When a submarine model runs without instruments in its nose, about 1.8 kg has to take their place to balance the motor in the tail. It mounts on the rear face of a steel plate with four M4 threads on a 47.14 mm square, centred on the hull's axis. From that axis there are 32 mm free on one side, up to a converter, and 36 mm above, up to a circuit board. A hose loop begins 70 mm behind the plate, and screw heads must stay clear of it. A compass sits about 210 mm ahead of the plate and must not be disturbed. Labs remove the weight by hand, in steps as instruments are added. Design one step of three; fifteen are needed a year.

The job is 0.6 kg in a small block that a compass won't notice. Ordinary steel is magnetic. Brass isn't, and is denser too.

A square of 60 mm uses the width the converter allows, with 2 mm to spare, and stays 6 mm below the circuit board. At 20 mm thick it holds 72 cm³, about 0.6 kg. Three make a 60 mm stack of 1.8 kg, and with 4 mm screw heads that ends 6 mm short of the hose.

Four 4.5 mm holes on the 47.14 mm square let M4 x 65 screws pass through the whole stack into the plate's threads. Two blocks need M4 x 45 screws and a single one M4 x 25, because the long ones run out of thread before their heads reach a shorter stack. All are of austenitic stainless steel, as ordinary screws would disturb the compass too. Each hole's edge is 4 mm from the block's side.

Square bar needs only sawing to thickness and drilling. Tumbling takes off the sharp edges, because people handle these blocks inside a boat full of cables.

CAD program (FreeCAD, mm):

```python
"""Nose weight."""

import FreeCAD as App
import Part
from FreeCAD import Vector

MOTOR_HOLES = 47.14
WEIGHT = (60, 60, 20)
WEIGHT_HOLE = 4.5


def grid(size, at=(0, 0)):
    return [(at[0] + a * size[0] / 2, at[1] + b * size[1] / 2) for a in (-1, 1) for b in (-1, 1)]


MOTOR_SCREWS = grid((MOTOR_HOLES, MOTOR_HOLES))

weight = Part.makeBox(*WEIGHT, Vector(-WEIGHT[0] / 2, -WEIGHT[1] / 2, 0))
for x, y in MOTOR_SCREWS:
    weight = weight.cut(Part.makeCylinder(WEIGHT_HOLE / 2, WEIGHT[2], Vector(x, y, 0)))

result = weight
Part.show(result)
```
